Insulate one neutral feed-through in a 1.5 mm steel panel. Two stand side by side at 10.1 mm pitch. Origin: the pole's middle on the panel's front face; y back, z up.

Inside goes a brass tunnel 7 wide, 10 high and 36 long, from y=-20 to 16, centred at z=-6.5. Its wire bore, 5.3 mm, lies at z=-8. M4 set screws clamp the wires from above at y=-16 and y=12. The tunnel must be kept from sliding out.

The pair shares a panel cut-out 20.7 wide and 14 high, centred at z=-6.5. A 2.9 mm hole at z=11 takes a 2.5 × 10 thread-forming screw from behind.

The front wire, up to 10 mm², is pushed in blind and may be pulled with 90 N. Flame-retardant, finger-safe, 400 V system, 2,000 a year.

An insulating shell with a pocket, funnel and screw wells suits injection moulding, here in flame-retardant polyamide.

The body is 10 mm wide, 30 mm high and 24 mm deep in front. A spigot, 10 × 13.4 mm and 18 mm long, lines the cut-out. The brass slides in from behind, into a pocket 7.2 × 10.2 mm at its front end, and stops against the front wall. The side walls are about 1.2 mm thick, and draft thins them to 0.9 mm at the rear end. The set screws stand in 4.2 mm wells and so keep it there.

A funnel narrows from 6 × 9 mm to 5.2 mm, just under the bore, so strands meet no brass edge. A hollow above the tunnel avoids a thick lump that would sink.

The fixing screw's pilot hole is 2 mm wide and 10 mm deep. It lies only 4 mm under the top edge, about which the body tips: 90 × 23 / 4 = 518 N on the screw. That is the weak point, and its hold must be tested.

The part in FreeCAD (millimetres):

```python
"""Neutral terminal. One pole. The wire enters from the front; the mould parts at the panel, y = 0."""

import math
import FreeCAD as App
import Part
from FreeCAD import Vector

SIDES = (-1, 1)
DRAFT = 0.5
BASE_ROOT, RIB_ROOT = 0.7, 0.5  # radii of inside corners, and at the foot of ribs and cores
NEUTRAL_W = 10
NEUTRAL_H = 30
NEUTRAL_D = 24
NEUTRAL_STEP, NEUTRAL_SLOPE = (7, 1), (14, 3.5)  # of its top: from the panel, drop
TUNNEL_W, TUNNEL_L, TUNNEL_H, TUNNEL_Y, TUNNEL_Z = 7, 36, 10, -2, -6.5
BORE_Z = -1.5
CLAMP_Y = 14
SLIDE_PLAY = 0.2  # of a tunnel in its moulding
WELL_D, FUNNEL_SIZE = 4.2, (6, 9)
THROAT, THROAT_CORNER, THROAT_L = 5.2, 2.5, 0.8  # where the funnel meets the bore
SPIGOT_W, SPIGOT_H, SPIGOT_L = NEUTRAL_W, 13.4, 18  # lines the panel's cut-out
NEUTRAL_SCREW_Z, NEUTRAL_PILOT, NEUTRAL_PILOT_L = 11, 2, 10
NEUTRAL_CORE, NEUTRAL_CORE_Z, NEUTRAL_CORE_D = (6.8, 8.2), 4.5, 22  # hollow under that screw


def lean_in(length, angle=DRAFT):
    """How far a drafted wall leans over a length."""
    return length * math.tan(math.radians(angle))


def rounded(width, height, radius, y, z):
    """The outline of a rounded rectangle, upright at y, with its middle at height z."""
    dx, dz = width / 2 - radius, height / 2 - radius
    arcs = []
    for i, (cx, cz) in enumerate(((dx, dz), (-dx, dz), (-dx, -dz), (dx, -dz))):
        angles = [math.radians(90 * i + a) for a in (0, 45, 90)]
        arcs.append(Part.Arc(*[Vector(cx + radius * math.cos(a), y, z + cz + radius * math.sin(a)) for a in angles]))
    edges = []
    for i, arc in enumerate(arcs):
        edges.append(Part.LineSegment(arcs[i - 1].EndPoint, arc.StartPoint).toShape())
        edges.append(arc.toShape())
    return Part.Wire(edges)


def core_pin(z, size, deep):
    """What a drafted core with rounded edges takes out of a moulding, from the panel to the front."""
    width, height = size
    d = lean_in(deep)
    core = Part.makeLoft([
        rounded(width, height, BASE_ROOT, 0, z),
        rounded(width - 2 * d, height - 2 * d, BASE_ROOT - d, -deep, z),
    ], True, True)
    return core.makeFillet(RIB_ROOT, [e for e in core.Edges if abs(e.CenterOfMass.y + deep) < 0.01])


def screw_well(s):
    """Its set screw stands in it, and so keeps the tunnel in the pole: the outer well at s = -1, the inner at 1."""
    foot = Vector(0, TUNNEL_Y + s * CLAMP_Y, TUNNEL_Z + TUNNEL_H / 2)
    return Part.makeCone(WELL_D / 2, WELL_D / 2 + lean_in(NEUTRAL_H, 2 * DRAFT), NEUTRAL_H, foot)


top, seat = NEUTRAL_H / 2, TUNNEL_Y - TUNNEL_L / 2
(step, drop), (slope, fall) = NEUTRAL_STEP, NEUTRAL_SLOPE
wells = [screw_well(s) for s in SIDES]
hollow = core_pin(NEUTRAL_CORE_Z, NEUTRAL_CORE, NEUTRAL_CORE_D)

side, d = NEUTRAL_W / 2, lean_in(NEUTRAL_D)
pole = Part.makeWedge(-side + d, -NEUTRAL_D, -top + d, -top, -side,
                      side - d, 0, top - d, top, side)

lean = lean_in(slope - step, 2 * DRAFT)
points = [(-step, top), (-NEUTRAL_D, top), (-NEUTRAL_D, top - fall), (-slope, top - drop - lean), (-step, top - drop)]
outline = Part.makePolygon([Vector(-NEUTRAL_W, y, z) for y, z in points + points[:1]])
pole = pole.cut(Part.Face(outline).extrude(Vector(2 * NEUTRAL_W, 0, 0)))

bore_z = TUNNEL_Z + BORE_Z
throat = rounded(THROAT, THROAT, THROAT_CORNER, seat - THROAT_L, bore_z)
funnel = Part.makeLoft([rounded(*FUNNEL_SIZE, 2 * RIB_ROOT, -NEUTRAL_D, bore_z), throat], True, True)
pole = pole.cut(funnel)
pole = pole.cut(Part.Face(throat).extrude(Vector(0, THROAT_L, 0)))

# spigot, and the tunnel's pocket
side, d = SPIGOT_W / 2, lean_in(SPIGOT_L)
low, high = TUNNEL_Z - SPIGOT_H / 2, TUNNEL_Z + SPIGOT_H / 2
spigot = Part.makeWedge(-side, 0, low, low + d, -side + d,
                        side, SPIGOT_L, high, high - d, side - d)
pole = pole.fuse(spigot).removeSplitter()

width, height = TUNNEL_W + SLIDE_PLAY, TUNNEL_H + SLIDE_PLAY
d = lean_in(SPIGOT_L - seat)
pocket = Part.makeLoft([
    rounded(width, height, RIB_ROOT, seat, TUNNEL_Z),
    rounded(width + 2 * d, height + 2 * d, RIB_ROOT + d, SPIGOT_L, TUNNEL_Z),
], True, True)
pole = pole.cut(pocket)
for well in wells:
    pole = pole.cut(well)

# the hollow over the tunnel, and the fixing screw's pilot hole
pole = pole.cut(hollow)
pilot = Part.makeCone(NEUTRAL_PILOT / 2, NEUTRAL_PILOT / 2 - lean_in(NEUTRAL_PILOT_L), NEUTRAL_PILOT_L,
                      Vector(0, 0, NEUTRAL_SCREW_Z), Vector(0, -1, 0))
pole = pole.cut(pilot)

result = pole.removeSplitter()
Part.show(result)
```
